We need the upright middle member of a cranked lifting arm. The arm hangs an 800 kg glass lifter from a crane hook.

Take the lower joint's centreline point as datum. The upper joint's point is 287 mm straight above it. Below, a foot member comes up at 49° to the vertical, leading away from the glass. Above, a head member turns 70° back toward the glass. Both are 60 mm square outside. An 8 mm plate lies centred in the bisecting plane of each joint, and your part joins the two plates.

At twice the rated load the hook pulls with 16.6 kN. The line of pull passes 212 mm from the lower point and 137 mm from the upper one, on the glass side. There must be no permanent set. It works outdoors. 200 a year.

Bending governs, and it is worst at the lower joint: 16.6 kN × 212 mm = 3.5 kNm. A closed square section suits this and meets the neighbours flush, so I use stock 60 x 60 x 5 tube in S355, sawn to length.

With its 10 mm corner radii the tube has a section modulus of 16.8 cm³. Bending gives 209 MPa and the direct pull about 15 MPa more. Against a yield of 355 MPa, that leaves over a third in hand for the welds and for a jerk from the crane.

Each end is cut on half the joint's angle, 24.5° below and 35° above, so that the members meet their plates with equal faces. The cuts stand back 4.4 and 4.9 mm along the centreline, which is half a plate measured on the slant. The side away from the glass comes out at 312 mm and the near side at 243 mm. Zinc plating protects it outdoors.

The model, in CadQuery:

```python
"""Arm post, lying along X: the lower joint's point is the origin, up is +X and the glass is toward -Y."""

import math
import cadquery as cq


def sin(degrees):
    return math.sin(math.radians(degrees))


def cos(degrees):
    return math.cos(math.radians(degrees))


def tan(degrees):
    return math.tan(math.radians(degrees))


TUBE = 60
TILT_Z = 120  # from the glass to the pivot at the foot's lower end
LIFT_WALL, LIFT_R = 5, 10  # EN 10219 60 x 60 x 5
FOOT_ANGLE = 49
POST_Z = 250
NECK_Y = 400
HEAD_TURN = 70
MITRE_T = 8
KNEE_SETBACK, NECK_SETBACK = (MITRE_T / 2 / cos(turn / 2) for turn in (FOOT_ANGLE, HEAD_TURN))
FOOT_L = (POST_Z - TILT_Z) / sin(FOOT_ANGLE)
KNEE_Y = FOOT_L * cos(FOOT_ANGLE)
POST_L = NECK_Y - KNEE_Y


def rounded_bar(w, h, r, length):
    return cq.Workplane("YZ").rect(w, h).extrude(length, both=True).edges("|X").fillet(r)


def sawn_outline(start, end, start_mitre=0, end_mitre=0):
    """What the saw leaves of a tube along X, seen along Z."""
    return cq.Workplane("XY").polyline([
        (start - TUBE * tan(start_mitre), -TUBE), (end - TUBE * tan(end_mitre), -TUBE),
        (end + TUBE * tan(end_mitre), TUBE), (start + TUBE * tan(start_mitre), TUBE),
    ]).close()


bore = TUBE - 2 * LIFT_WALL
post = (
    rounded_bar(TUBE, TUBE, LIFT_R, POST_L + TUBE)
    .cut(rounded_bar(bore, bore, LIFT_R - LIFT_WALL, POST_L + TUBE))
    .intersect(
        sawn_outline(KNEE_SETBACK, POST_L - NECK_SETBACK, -FOOT_ANGLE / 2, HEAD_TURN / 2)
        .extrude(TUBE, both=True)
    )
)

result = post
```
